We need 12,000 planet gears a year for a robot joint reducer. A central pinion turns two of them, each fixed on a crank, at a ratio of 3 to 1. The two cranks have to stay in step, whichever way a fitter puts the gears on.

The pinion has 12 teeth, module 1.5, 20°, profile shift +0.5, and stands 36 mm away. It has no bearing of its own and may run a few hundredths off centre. At peak each gear passes 15 N m.

The crank's end is a spline of 12 teeth, module 1, shift +0.45, 14.9 mm over the tips. From the sleeve that the gear rests on, a 15 mm shaft circlip starts at 6.5 mm; its ears reach 21.5 mm across. There is room for a gear 57 mm across and 8 mm thick. It runs in grease.

Three to one from a 12-tooth pinion gives 36 teeth. To keep the 36 mm centre distance, they are shifted in by as much as the pinion's are shifted out.

Every spline tooth has a gear tooth over it. As 36 is three times 12, all twelve positions on the crank are then the same, and the cranks stay in step. So the blank is broached first, and hobbed on a splined arbor.

At 27 mm radius, 15 N m is 556 N. On a face of 7 mm that is 556 / (7 x 1.5) = 53 MPa, or roughly 160 with a form factor of about 3, easy for carburised 16MnCr5. The teeth are cut 0.07 mm thin, for quench distortion and a pinion slightly off centre.

A recess of 24 mm, 0.5 deep, takes the circlip and its ears. Four countersunk 5 mm holes pass through the web.

The part in build123d (millimetres):

```python
"""Planet gear."""

from math import acos, cos, degrees, pi, radians, sin, tan
from build123d import *

MODULE, PRESSURE_ANGLE = 1.5, 20
PLANET_BACKLASH = 0.07
PLANET_TEETH, PLANET_D, PLANET_T = 36, 55.5, 7
SHIFT = 0.5
WEB_HOLES, WEB_HOLE_D, WEB_SINK_D, WEB_CIRCLE, WEB_START = 4, 5, 6, 32, 60
RECESS_D, RECESS_DEPTH = 24, 0.5
SPLINE_TEETH = 12
SPLINE_MODULE = 1
SPLINE_SHIFT = 0.45
SPLINE_BORE, SPLINE_BORE_ROOT = 11.5, 15
DOWN = (Align.CENTER, Align.CENTER, Align.MAX)
FLIP = Rot(180, 0, 0)


def polar(r, angle):
    return r * cos(radians(angle)), r * sin(radians(angle))


def around(d, count, start=0.0):
    return [polar(d / 2, start + 360 * k / count) for k in range(count)]


def at(points, z, flipped=False):
    return [Pos(x, y, z) * (FLIP if flipped else Rot()) for x, y in points]


def flank(module, teeth, shift, root_d, tip_d, thinner):
    """One involute flank as (radius, degrees from the tooth's middle), from root to tip."""
    alpha = radians(PRESSURE_ANGLE)
    base = module * teeth / 2 * cos(alpha)
    half = (pi / 2 + 2 * shift * tan(alpha) - thinner / module) / teeth + tan(alpha) - alpha
    low = max(base, root_d / 2)
    radii = [low + (tip_d / 2 - low) * (k / 4) ** 1.5 for k in range(5)]
    points = [(r, degrees(half - tan(acos(base / r)) + acos(base / r))) for r in radii]
    return points if low == root_d / 2 else [(root_d / 2, points[0][1]), *points[1:]]


def toothed(teeth, side):
    """A gear's outline from one flank, with a tooth on +X."""
    (root, foot), (tip, top), step = side[0], side[-1], 360 / teeth
    with BuildSketch() as sketch:
        with BuildLine():
            for middle in (k * step for k in range(teeth)):
                Spline([polar(r, middle - a) for r, a in side])
                RadiusArc(polar(tip, middle - top), polar(tip, middle + top), -tip)
                Spline([polar(r, middle + a) for r, a in side])
                RadiusArc(polar(root, middle + foot), polar(root, middle + step - foot), -root)
        make_face()
    return sketch.sketch


def root_d(module, teeth, shift):
    return module * (teeth - 2.5 + 2 * shift)


PLANET_FLANK = flank(MODULE, PLANET_TEETH, -SHIFT, root_d(MODULE, PLANET_TEETH, -SHIFT), PLANET_D, PLANET_BACKLASH)
SPLINE_BORE_FLANK = flank(SPLINE_MODULE, SPLINE_TEETH, SPLINE_SHIFT, SPLINE_BORE, SPLINE_BORE_ROOT, 0)

with BuildPart() as gear:
    with BuildSketch():
        add(toothed(PLANET_TEETH, PLANET_FLANK))
        add(toothed(SPLINE_TEETH, SPLINE_BORE_FLANK), mode=Mode.SUBTRACT)
    extrude(amount=PLANET_T)
    with Locations((0, 0, PLANET_T)):
        Cylinder(RECESS_D / 2, RECESS_DEPTH, align=DOWN, mode=Mode.SUBTRACT)
    with Locations(at(around(WEB_CIRCLE, WEB_HOLES, WEB_START), PLANET_T)):
        CounterSinkHole(WEB_HOLE_D / 2, WEB_SINK_D / 2, counter_sink_angle=90)

result = gear.part
```
